Two rollers of a beam conveyor stand on a pair of these, one at each end of the rollers; 240 are needed a year. From the middle, the roller bearings sit on the top face at ±319 mm, each with a foot 184 x 54 and M12 bolts 137 apart that reach 13 mm below it, and each can press down with up to 15 kN when a heavy steel beam rests on one roller. Legs, 120 long and 100 wide, are welded below at ±260, cross ties join at the same places, and neighbouring frames leave 1,070 mm of length in a dusty hall.

The bearings need a flat, threaded top, and the legs a flat underside, which a hollow section gives without machining. It is S235 box, 100 wide, 140 high and 12 thick, sawn to 892, drilled, tapped and painted.

The wall thickness comes from the bolts: 12 mm is one diameter of M12 thread, so there are no nuts to reach inside a closed tube. The section's corners have an 18 radius, which leaves 64 flat for the 54 foot. Underneath, the same 64 is narrower than the 100 wide legs, whose side walls stop 5.6 to 18 short of the rounded corners. So each leg is welded by its two end walls, across the flat, and the gaps at its sides are sealed against dust. The outer end wall, 5 thick, takes nearly all the 15 kN on 64 x 5 mm: 47 N/mm², a fifth of the yield strength of S235.

Each bearing's centre at 319 falls over the leg's edge at 320, so the 15 kN goes almost straight down and hardly bends the beam. The bearing feet end at 411, 35 inside the tube's ends. That leaves the ends free for caps and stays well within the 1,070.

CAD program (CadQuery, mm):

```python
"""Short side beam."""

import cadquery as cq


def span(size, middle=0):
    return middle - size / 2, middle + size / 2


def row(count, pitch, middle=0):
    return [middle + pitch * (k - (count - 1) / 2) for k in range(count)]


SHORT_MODULE = (900, 520, 2)
ROLLER_PITCH = 638
PILLOW_BOLTS = 137
SIDE_BEAM = (100, 140, 12)
CAP_T = 4


def tube(length, section):
    """Hollow section EN 10210 (width, height, wall), corner radius 1.5 walls."""
    w, h, wall = section
    outer = cq.Workplane("XY").box(length, w, h).edges("|X").fillet(1.5 * wall)
    inner = cq.Workplane("XY").box(length, w - 2 * wall, h - 2 * wall).edges("|X").fillet(0.5 * wall)
    return outer.cut(inner)


def pillow_holes(module):
    return [(x, 0) for middle in row(module[2], ROLLER_PITCH) for x in span(PILLOW_BOLTS, middle)]


module = SHORT_MODULE

beam = tube(module[0] - 2 * CAP_T, SIDE_BEAM)
holes = cq.Workplane("XY").pushPoints(pillow_holes(module)).circle(12 / 2).extrude(SIDE_BEAM[1])

result = beam.cut(holes)
```
